Design the rear axle that joins a gear to a track wheel on a toy robot. Distances are from the robot's middle plane. The axle turns in 7 mm bores at 5 to 15 mm and at 45 to 55 mm. The gear's hub sits at 37.5 to 44.5 mm, and the wheel's hub from 55.3 mm to about 68 mm. Both hubs have a cross-shaped hole, 6.9 mm over slots 2.0 mm wide, with crush ribs that close it to 6.7 mm. A stalled motor puts 0.22 N m through the axle. It runs dry at up to 146 rpm, and 40,000 are needed a year.

Acetal suits a shaft that turns dry in plastic bores, since it slides well and is stiff. The section is a cross, 6.8 mm over arms 1.9 mm thick. That leaves 0.2 mm play in the bearings and 0.1 mm in the hubs, while the crush ribs grip the arm tips by 0.1 mm.

A length of 60 mm runs from 8.5 to 68.5 mm. The inner end then has 6.5 mm in its bearing, and the outer end reaches through the wheel's hub.

Torque passes on the arms' flanks. The cross has a torsion constant of about 27 mm⁴, so at stall the shear is 220 x 1.9 / 27 = 15 MPa, which acetal stands. The axle is moulded lying in the parting plane. Chamfers of 0.4 mm on both ends help a child find the holes.

The part in build123d (millimetres):

```python
"""Long axle, along x; its middle is at the origin, 38.5 mm from the robot's middle plane."""

from build123d import *

GRID = 10
LEAD_IN = 0.4
AXLE_D, AXLE_ARM = 6.8, 1.9
LONG_AXLE = 60
GAP = 0.2


def cross(more=0.0):
    """The section of the kit's axle, larger by this much."""
    with BuildSketch() as section:
        Rectangle(GRID, AXLE_ARM + more)
        Rectangle(AXLE_ARM + more, GRID)
        Circle((AXLE_D + more) / 2, mode=Mode.INTERSECT)
    return section.sketch


length = LONG_AXLE

with BuildPart() as axle:
    with BuildSketch(Plane.YZ):
        add(cross())
    extrude(amount=length / 2, both=True)
    with BuildPart(mode=Mode.INTERSECT) as rod:
        Cylinder(AXLE_D / 2 + GAP, length, rotation=(0, 90, 0))
        chamfer(rod.edges().filter_by(GeomType.CIRCLE), LEAD_IN + GAP)

result = axle.part
```
